- Leads returning silicone oil, at least 7 L/min at -70 to -20 °C, into a chiller's reservoir below the surface. It must not draw in air.
- Datum: centre of the reservoir's inside bottom.
- The reservoir is a tube of 136.7 mm bore and 139.7 mm outside. The stub passes through a 12.8 mm hole in its wall, 365 mm up, and is welded there.
- Outside it meets the return pipe, 12.7 mm with 10.9 mm bore, in line and level. The joint has to lie clear of a foam jacket of 220 mm diameter.
- A level float, 40 mm across, slides on a stem 9 mm from the axis toward the hole and 33 mm sideways. The pump stops before the oil sinks to the float's lowest underside, 90 mm up.
- The bottom is already welded on, so the stub goes in through the open top.
- 150 a year.

Oil that fell onto the surface would carry air into the loop. The stub therefore turns down inside the reservoir and ends 67 mm above the bottom, at least 23 mm below the lowest level at which the pump still runs.

It is an L bent from annealed 304 tube, 12.7 x 0.9 mm, which matches the return pipe for a butt weld. At 7 L/min the oil moves at 0.000117 / 0.0000933 = 1.25 m/s.

- **Level leg, 120 mm:** the stub is lowered in through the top and pushed out through the hole. With half the tube's width the leg takes 126.4 mm of the 136.7 mm bore. Its end then stands 52 mm outside the foam jacket, where the weld can be reached.
- **Bend, 25.4 mm radius:** it starts just inside the wall, so a straight piece fills the round hole. With the same down leg, a 38 mm radius would start outside the wall.
- **Down leg, 42 mm from the axis:** this leaves 20 mm to the wall and 20 mm to the float.

The model, in CadQuery:

```python
"""Return stub. Leads the oil back under the surface, so that it takes in no air and the loop stays full at a stop"""

import cadquery as cq

RESERVOIR = cq.Vector(-222, -122, 475)
PORT_X = -243
RETURN_Y = 110
RETURN_Z = 843
RETURN_WAY = cq.Vector(PORT_X - RESERVOIR.x, RETURN_Y - RESERVOIR.y, 0).normalized()
RETURN_REACH, RETURN_END_Z = (42, 162), 545  # from the reservoir's axis; it ends under the lowest oil level
COOLANT_TUBE = (12.7, 0.9)
BEND_RADIUS = 25.4

d, wall = COOLANT_TUBE
run = RETURN_REACH[1] - RETURN_REACH[0]
drop = RETURN_Z - RETURN_END_Z
inward = RETURN_WAY * -1

# The joint is at the origin; the line runs towards the reservoir, then down
upright = cq.Plane(origin=(0, 0, 0), xDir=inward, normal=inward.cross(cq.Vector(0, 0, 1)))
centre_line = (
    cq.Workplane(upright)
    .lineTo(run - BEND_RADIUS, 0)
    .tangentArcPoint((run, -BEND_RADIUS), relative=False)
    .lineTo(run, -drop)
)

end = cq.Plane(origin=(0, 0, 0), xDir=(0, 0, 1), normal=inward)
result = cq.Workplane(end).circle(d / 2).circle(d / 2 - wall).sweep(centre_line)
```
